Four openings in the round cast foot of a robot let a hand inside, and each needs a cover that comes off with ordinary tools. Heights are from the floor, angles from the middle of the opening.

The opening is about 102 mm wide and runs from 44 to 102 high. The wall round it has an outside radius of 296.5 mm at the bottom, tapering to 294.6 at height 120, with a 5 mm fillet where it meets the ledge at 44. M6 threads stand at ±15.5°, 64 high. Cast lugs rise on both sides from ±21.5°.

It keeps out swarf and fingers; it needn't seal. Nothing loads it but a careless boot. We need 4,800 a year.

With no seal to press and no load to carry, thin sheet is enough: 1.5 mm mild steel, laser-cut, rolled and powder-coated. The roll to 296.8 mm inside radius follows the wall and gives the sheet its stiffness.

It spans ±20.5°, which overlaps the opening by about 55 mm on each side and stays 1°, or 5 mm, clear of the lugs. That overlap leaves room for the two 7 mm screw holes well outside the opening.

The lower edge is at 49, just above the fillet, so the sheet doesn't ride up on it. A straight edge there would leave a 5 mm slot along the bottom of the opening. Fingers couldn't pass it, but swarf lying on the ledge could. So the middle of the edge has a tongue about 97 mm wide and 4 mm deep, which reaches down to 45 between the ends of the fillet and leaves about 1 mm below it. At each end it leaves about 2 mm, because the screw holes let the cover shift by 0.5 mm and the edge of the opening is as cast. The top edge is at 117, 15 mm above the opening.

The part in CadQuery (millimetres):

```python
"""Hand hole cover."""

import math
import cadquery as cq


def polar(r, angle):
    return r * math.cos(math.radians(angle)), r * math.sin(math.radians(angle))


HAND_COVER = (296.8, 1.5, 20.5, 49, 117)  # radius, thickness, half angle, bottom, top
HAND_COVER_SCREWS = (15.5, 64)  # half angle, height
HAND_COVER_TONGUE = (9.4, 45)  # half angle, bottom; it keeps swarf on the ledge out, and fits between the ends of the wall's fillet


def rolled(radius, thickness, bottom, top, start, end, holes=()):
    """Sheet rolled about z; holes are (angle, height, diameter)."""
    middle = (start + end) / 2
    outer = radius + thickness
    shell = (
        cq.Workplane("XY", origin=(0, 0, bottom))
        .moveTo(*polar(radius, start))
        .lineTo(*polar(outer, start))
        .threePointArc(polar(outer, middle), polar(outer, end))
        .lineTo(*polar(radius, end))
        .threePointArc(polar(radius, middle), polar(radius, start))
        .close()
        .extrude(top - bottom)
    )
    for angle, z, d in holes:
        plane = cq.Plane(origin=(*polar(radius - d / 8, angle), z), xDir=(0, 0, 1), normal=(*polar(1, angle), 0))
        shell = shell.cut(cq.Workplane(plane).circle(d / 2).extrude(d / 4 + thickness))
    return shell


HAND_COVER_HOLES = [(way * HAND_COVER_SCREWS[0], HAND_COVER_SCREWS[1], 7) for way in (-1, 1)]

radius, thickness, half, bottom, top = HAND_COVER
tongue, tip = HAND_COVER_TONGUE

cover = rolled(radius, thickness, bottom, top, -half, half, HAND_COVER_HOLES).union(
    rolled(radius, thickness, tip, bottom, -tongue, tongue)
)

result = cover
```
